The pinion turns a rack piston's push into the swing of a gripper yoke, 90 degrees to and fro. Measure from its middle, along its axis.

The rack has module 1.25 and a 20 degree pressure angle; its pitch line runs 12.5 from the axis. At 7 bar it pushes with 712 N. A 17 mm journal comes in from each side and ends at ±5.5. Each is drawn in by an M5 screw on the axis and carries two 3 mm dowels, opposite each other at 5.4 radius, which stand out by 2.5. The housing leaves 18.8 along the axis and 14.5 to each side.

The fitter lifts the pinion into mesh from below with the rack at the right end of its stroke, seen from the front. The line through the dowels then falls to the right at 45 degrees. He must be able to see that he has the right tooth. It runs in grease, two million times to and fro. 200 a year.

A pitch radius of 12.5 at module 1.25 gives 20 teeth. With a 12 mm face the tooth root sees about 712/(12 × 1.25 × 0.32) = 148 MPa. Four million swings on the same few teeth call for a hard surface, so it is 16MnCr5: blank turned, hobbed and case hardened, with seats and dowel holes ground.

Hubs on both sides bring the length to 18, which leaves 0.4 to each wall. They are 21 in diameter, just under the 21.9 of the tooth roots, so the hob runs out over them. Each has a seat 17 in diameter and 3.5 deep that centres a journal. Between the seats stand 11 mm of solid steel, threaded M5 right through for both screws. The dowel holes also go through, at 3.02 for a slip fit.

One tooth wrong would turn the yoke by 18 degrees. A small drilled mark on one hub points straight down when the mesh is right. That hub must face the front and the rack must be at its right end: with the pinion back to front, or the rack at its left end, the mark can point down too, but the yoke is then 90 degrees out.

The model, in CadQuery:

```python
"""Pinion."""

from math import acos, cos, degrees, pi, radians, sin, tan
import cadquery as cq

LEAD = 0.3  # lead-in at small seats
JOURNAL_D = 17
SWING = 90
MODULE, TEETH, PRESSURE_ANGLE, BACKLASH, PINION_W = 1.25, 20, 20, 0.06, 12
PITCH_R, TOOTH_PITCH = MODULE * TEETH / 2, pi * MODULE
PINION_L, PINION_HUB_D, PINION_PILOT = 18, 21, 3.5  # each hub takes the end of a journal
SHAFT_DOWEL_R = 5.4
SHAFT_SCREW_D, DOWEL_D = 5, 3.02
JOURNAL_Y = PINION_L / 2 - PINION_PILOT
BOTH = (1, -1)
MARK_D, MARK_DEEP, MARK_POINT = 1.5, 0.3, 118


def polar(radius, angle, z=0):
    return (radius * cos(radians(angle)), radius * sin(radians(angle)), z)


SHAFT_DOWELS = [(0, s * SHAFT_DOWEL_R) for s in BOTH]

base, root, tip = PITCH_R * cos(radians(PRESSURE_ANGLE)), PITCH_R - 1.25 * MODULE, PITCH_R + MODULE


def half_tooth(radius):
    involute = lambda r: tan(acos(base / r)) - acos(base / r)
    return degrees((TOOTH_PITCH / 2 - BACKLASH) / (2 * PITCH_R) + involute(PITCH_R) - involute(radius))


flank = [(root, half_tooth(base) + 2), (root + 0.3, half_tooth(base) + 0.45)] + [(r, half_tooth(r)) for r in (base + (tip - base) * k / 4 for k in range(5))]

# toothed rim
outline = cq.Workplane("XY")
for middle in (k * 360 / TEETH for k in range(TEETH)):
    rising = [polar(r, middle - a) for r, a in flank]
    falling = [polar(r, middle + a) for r, a in reversed(flank)]
    outline = (
        outline.spline(rising)
        .threePointArc(polar(tip, middle), falling[0])
        .spline(falling)
        .threePointArc(polar(root, middle + 180 / TEETH), polar(root, middle + 360 / TEETH - flank[0][1]))
    )
part = outline.close().extrude(PINION_W / 2, both=True)

# hubs, with the journals' seats
part = (
    part.union(cq.Workplane("XY").cylinder(PINION_L, PINION_HUB_D / 2))
    .faces(">Z").workplane(origin=(0, 0, 0)).hole(JOURNAL_D, PINION_PILOT)
    .faces("<Z").workplane(origin=(0, 0, 0)).hole(JOURNAL_D, PINION_PILOT)
    .faces(">Z or <Z").edges(cq.selectors.RadiusNthSelector(0)).chamfer(0.5)
)

# shaft screws and dowels
part = (
    part.copyWorkplane(cq.Workplane("XY", origin=(0, 0, JOURNAL_Y)))
    .pushPoints([(0, 0)]).hole(SHAFT_SCREW_D)
    .pushPoints(SHAFT_DOWELS).cskHole(DOWEL_D, round(DOWEL_D + 2 * LEAD, 1), 90)
)
part = (
    part.edges("%CIRCLE")
    .filter(lambda e: abs(e.radius() - DOWEL_D / 2) < 1e-3 and e.Center().z < 0)
    .chamfer(LEAD)
)

# timing mark
mark_tip = MARK_DEEP + MARK_D / 2 * tan(radians(90 - MARK_POINT / 2))
mark_plane = cq.Plane(
    origin=polar(PINION_HUB_D / 2, SWING / 2, (PINION_L + PINION_W) / 4),
    xDir=polar(-1, SWING / 2),
    normal=(0, 0, 1),
)
timing_mark = (
    cq.Workplane(mark_plane)
    .polyline([(0, 0), (0, MARK_D / 2), (MARK_DEEP, MARK_D / 2), (mark_tip, 0)])
    .close()
    .revolve(360, (0, 0), (1, 0))
)

result = part.cut(timing_mark)
```
